Design the contact that joins a 26 AWG wire (0.48 mm conductor, 1.25 mm insulation) to a 0.64 mm square header pin, carrying as little as 7 µA and at most 1 mA, at up to 85 °C. It slides from behind into a plastic cavity, measured here from the housing's front face and the cavity's axis. The bore is 1.5 mm square at the front and 1.73 mm at the rear, 14 mm back, with rounded lower corners. The front wall ends at 0.6 mm, and the pin's tip reaches 3.5 mm. A floor step at 3.0 mm rises to 0.45 mm below the axis. Slots on both sides run from 7.0 to 9.2 mm, out to 1.2 mm from the axis and up to 0.9 mm above it. The contact must hold a 13 N pull on the wire. We need 200,000 a year.

At 7 µA an oxide film can block the circuit, so the contact is gold-plated. Phosphor bronze strip, 0.15 mm thick, gives the spring, and a progressive die suits the quantity.

A 1.4 mm box starts at 3.1 mm, just behind the floor step. From its walls two beams run forward and close to 0.41 mm, so the pin opens each by 0.115 mm. Their tips end at 0.84 mm, clear of the front wall. The box is open on top, so its walls give with the beams; I estimate 0.7 N a beam, to be tested.

Two lances run back to 9.1 mm and spring about 0.2 mm out of the bore into the slots. At 13 N their 0.15 × 0.9 mm ends press on the plastic with 48 MPa.

Behind them a 1.8 mm barrel rolls its wings into the strands, and a separate 1.3 mm ring grips the insulation, 0.08 mm under its diameter.

The model, in CadQuery:

```python
"""Socket contact."""

import math

import cadquery as cq

CORE_D = 1.25
FOOT_R, DIVE = 0.2, 0.07  # B-crimps: the wings roll over, prop each other, dive into the strands and take a fifth off their section
BITE = 0.08  # the insulation crimp is this much under the insulation's diameter
STRIP_T, BEND_R, BOX_W, BOX_X, BOX_L = 0.15, 0.3, 1.4, 3.1, 2.5
FLOOR_Z, FLOOR_Y = -BOX_W / 2, BOX_W / 2 - BEND_R - STRIP_T
WALL_H, LANCE_H = BOX_W - BEND_R - STRIP_T, 0.9  # the beams are as high as the box's walls
BOX, RAIL = [(FLOOR_Y, BEND_R, 90), (WALL_H, 0, 0)], [(FLOOR_Y, BEND_R, 78)]
BEAM = [(0.1, 0.6, 12), (1.55, BEND_R, -44), (0.22, 0, 0)]  # the beams close to 0.41, and each presses 0.7 N on the header's pin
LANCE = [(0.4, 0.6, 6), (3.05, 0, 0)]  # each tip stands 0.2 out of the bore, and bears on the end of its slot
RAIL_END, BARREL_X, BARREL_L, BARREL_W, BARREL_H = 9.1, 10.0, 1.8, 0.9, 0.6  # the rail narrows into the wire barrel
GRIP_X, GRIP_L, SEAM = 12.5, 1.3, 0.06


def folded(plane, start, heading, folds, thickness):
    """The edge view of bent sheet, from a point on its middle line."""
    x, y = start
    heading = math.radians(heading)
    half = thickness / 2

    def beside(distance):
        """The point this far to the left of the middle line."""
        return x - distance * math.sin(heading), y + distance * math.cos(heading)

    outline = plane.moveTo(*beside(-half))
    back = []  # the left side, drawn on the way back
    for flat, radius, angle in folds:
        back.append([beside(half)])
        x += flat * math.cos(heading)
        y += flat * math.sin(heading)
        outline = outline.lineTo(*beside(-half))
        if angle:
            turn = math.copysign(radius + half, angle)
            cx, cy = beside(turn)
            right, left = [], [beside(half)]
            for _ in range(2):
                heading += math.radians(angle) / 2
                x, y = cx + turn * math.sin(heading), cy - turn * math.cos(heading)
                right.append(beside(-half))
                left.append(beside(half))
            outline = outline.threePointArc(*right)
            back.append([left[1], left[0]])

    outline = outline.lineTo(*beside(half))
    for points in reversed(back):
        if len(points) == 2:
            outline = outline.threePointArc(*points)
        else:
            outline = outline.lineTo(*points[0])
    return outline.close()


def wing(plane, floor, folds, thickness):
    """One half of a strip that is folded up alike on both sides, seen from its end."""
    return folded(plane, (0, floor + thickness / 2), 0, folds, thickness)


def b_crimp(width, height, thickness):
    """The folds of a closed crimp wing."""
    curl = width / 4 - thickness
    return [(width / 2 - thickness - FOOT_R, FOOT_R, 90), (height - 2 * thickness - FOOT_R - curl, curl, 180), (DIVE, 0, 0)]


BARREL = b_crimp(BARREL_W, BARREL_H, STRIP_T)
GRIP = [(SEAM / 2, (CORE_D - BITE) / 2, 180)]
foot = BARREL[:1]

# transition
rail_end = wing(cq.Workplane("YZ", origin=(RAIL_END, 0, 0)), FLOOR_Z, RAIL, STRIP_T)
contact = wing(rail_end.workplane(offset=BARREL_X - RAIL_END), FLOOR_Z, foot, STRIP_T).loft()

for folds, start, end in ((BOX, BOX_X, BOX_X + BOX_L), (RAIL, BOX_X + BOX_L, RAIL_END), (BARREL, BARREL_X, BARREL_X + BARREL_L),
                          ([(FLOOR_Y, 0, 0)], BARREL_X + BARREL_L, GRIP_X), (GRIP, GRIP_X, GRIP_X + GRIP_L)):
    section = wing(cq.Workplane("YZ", origin=(start, 0, 0)), FLOOR_Z, folds, STRIP_T)
    contact = contact.union(section.extrude(end - start))

for start, heading, folds, height in ((BOX_X, 180, BEAM, WALL_H), (BOX_X + BOX_L, 0, LANCE, LANCE_H)):
    top = cq.Workplane("XY", origin=(0, 0, BOX_W / 2))
    section = folded(top, (start, (BOX_W - STRIP_T) / 2), heading, folds, STRIP_T)
    contact = contact.union(section.extrude(-height))

# the other half
result = cq.Workplane(obj=contact.val()).mirror("XZ", (0, 0, 0), union=True)
```
